Shaft for a stepper motor, 5,000 a year. Datum is the mounting face; the rotor lies behind it.

- In front: a coupling or pulley on 19 mm, 0/-0.02, up to 56 mm out, with a 6 x 6 x 35 mm key, one end round, flush with the tip.
- Bearings with 20 mm bores, from 6 to 21 mm and from 141.5 to 155.5 mm behind. Inner rings are 30 mm (front) and 28.6 mm (rear) outside. Their spacing sets the preload.
- Eight toothed cores with punched 26 mm bores, from 26 to 137.5 mm, each with a key tab 4 mm wide and 1.8 mm high. They go on from the rear, and may not turn at all.
- An end ring, 26.4 mm bore, fills 22.5 to 26 mm.
- Four axially magnetised rings, 2.5 mm thick, sit between cores with their bores close round the shaft.

It passes 24 N m, with a 400 N belt pull 38.5 mm in front and 80 N of thrust.

A magnetic steel would lead each magnet's flux from one face to the other through its bore. Stainless 303 is practically non-magnetic and cuts freely, so the shaft is turned from it, milled for key and tab, and ground between centres.

The journals are 20.01 mm, a light press fit. Both inner rings stop on turned shoulders, 29 mm in front and 25.6 mm behind, so the cores' total length can't change the preload. The rear shoulder is smaller than the cores' bores, which lets them pass, and a 1.5 mm cone leads them onto their seat.

That seat is 26.04 mm, with a straight knurl raised to 26.2 mm to take up the scatter of punched bores; the model draws it plain. A groove 3.98 mm wide and 2 mm deep grips the 4 mm tabs without play.

The weakest place is the 19.4 mm grinding relief at the front shoulder. Belt and torque give about 28 MPa in bending and 17 MPa in torsion there, low for this steel.

The model, in build123d:

```python
"""Shaft. z = 0 in the mounting face, +z toward the tip; a size that ends in _AT is a depth behind that face. Key seat and groove lie on +y."""

from collections import namedtuple
from math import radians, tan
from build123d import *

FRONT_LEN = 22
LEAD_IN = 0.5
FRONT_SPIGOT_H = 3
Bearing = namedtuple("Bearing", "bore shoulder rim outside width ball balls")
FRONT_BEARING = Bearing(20, 30, 45, 52, 15, 9.5, 7)  # 6304-2Z C3
REAR_BEARING = Bearing(20, 28.6, 41.6, 47, 14, 7.9, 8)  # 6204-2Z C3
FRONT_BEARING_AT = 6
REAR_BEARING_AT = 141.5  # on a shoulder of the shaft
CORE_BORE, CORE_PRESS = 26, 0.04
CORE_SEAT_D = CORE_BORE + CORE_PRESS
TAB_W = 4
TAB_PRESS = 0.02
SPLINE_DEPTH = 2
ROTOR_AT = FRONT_LEN + FRONT_SPIGOT_H + 1
END_RING_LEN = 3.5
SHAFT_D, SHAFT_OUT, TIP_CHAMFER = 18.99, 56, 0.8  # 19, 0/-0.02
JOURNAL_D, JOURNAL_AT = 20.01, 1.2  # 20 k5
COLLAR_D = 29
COLLAR_AT = FRONT_BEARING_AT + FRONT_BEARING.width
CORE_SEAT_AT = ROTOR_AT - END_RING_LEN
SHOULDER_D, SEAT_LEAD = 25.6, 1.5  # the 6204's abutment, from which a cone leads the cores onto their seat
SHAFT_END_AT = REAR_BEARING_AT + REAR_BEARING.width
SPLINE_W, SPLINE_MOUTH = TAB_W - TAB_PRESS, 4.6
SPLINE_AT = ROTOR_AT - 0.5  # the centre of the groove's round end
NECK_W, NECK_DEPTH = 1.6, 0.3  # grinding reliefs
CENTRE_D, CENTRE_PILOT_D, CENTRE_DEPTH = 3.5, 1.6, 4
KEY_W = 6
KEY_LEN = 35
KEY_SEAT = 3.5
KEY_SEAT_W = KEY_W - 0.03  # P9


def revolved(profile):
    """The solid of a profile (radius, z) about z."""
    with BuildPart() as body:
        with BuildSketch(Plane.XZ) as section:
            Polygon(*profile, align=None)
        revolve(section.sketch, Axis.Z)
    return body.part


def slope(angle):
    return tan(radians(angle))


def centre_hole(end, way):
    """A 60 degree centre hole in a shaft's end, as part of its profile from the axis outward."""
    pilot = CENTRE_PILOT_D / 2
    return [(0, end + way * (CENTRE_DEPTH + pilot / slope(59))), (pilot, end + way * CENTRE_DEPTH), (pilot, end + way * (CENTRE_D / 2 - pilot) / slope(30)), (CENTRE_D / 2, end)]


out, journal, collar, seat, neck = SHAFT_D / 2, JOURNAL_D / 2, COLLAR_D / 2, CORE_SEAT_D / 2, JOURNAL_D / 2 - NECK_DEPTH
profile = [
    *centre_hole(SHAFT_OUT, -1), (out - TIP_CHAMFER, SHAFT_OUT), (out, SHAFT_OUT - TIP_CHAMFER), (out, LEAD_IN - JOURNAL_AT), (journal, -JOURNAL_AT),
    (journal, NECK_W - COLLAR_AT), (neck, NECK_W - COLLAR_AT), (neck, -COLLAR_AT), (collar, -COLLAR_AT), (collar, -CORE_SEAT_AT), (seat, -CORE_SEAT_AT),
    (seat, SEAT_LEAD - REAR_BEARING_AT), (SHOULDER_D / 2, -REAR_BEARING_AT), (neck, -REAR_BEARING_AT), (neck, -REAR_BEARING_AT - NECK_W),
    (journal, -REAR_BEARING_AT - NECK_W), (journal, TIP_CHAMFER - SHAFT_END_AT), (journal - TIP_CHAMFER, -SHAFT_END_AT), *centre_hole(-SHAFT_END_AT, 1)[::-1]]
with BuildPart() as shaft:
    add(revolved(profile))
    with BuildSketch(Plane.XZ.offset(KEY_SEAT - out)), Locations((0, SHAFT_OUT)):
        SlotOverall(2 * KEY_LEN, KEY_SEAT_W, rotation=90)
    extrude(amount=-KEY_W, mode=Mode.SUBTRACT)
    with BuildSketch(Plane.XZ.offset(SPLINE_DEPTH - seat)), Locations((0, -REAR_BEARING_AT)):
        SlotCenterToCenter(2 * (REAR_BEARING_AT - SPLINE_AT), SPLINE_W, rotation=90)
        Polygon((-SPLINE_MOUTH / 2, 0), (SPLINE_MOUTH / 2, 0), (SPLINE_W / 2, SEAT_LEAD), (-SPLINE_W / 2, SEAT_LEAD), align=None)
    extrude(amount=-SPLINE_DEPTH, mode=Mode.SUBTRACT)

result = shaft.part
```
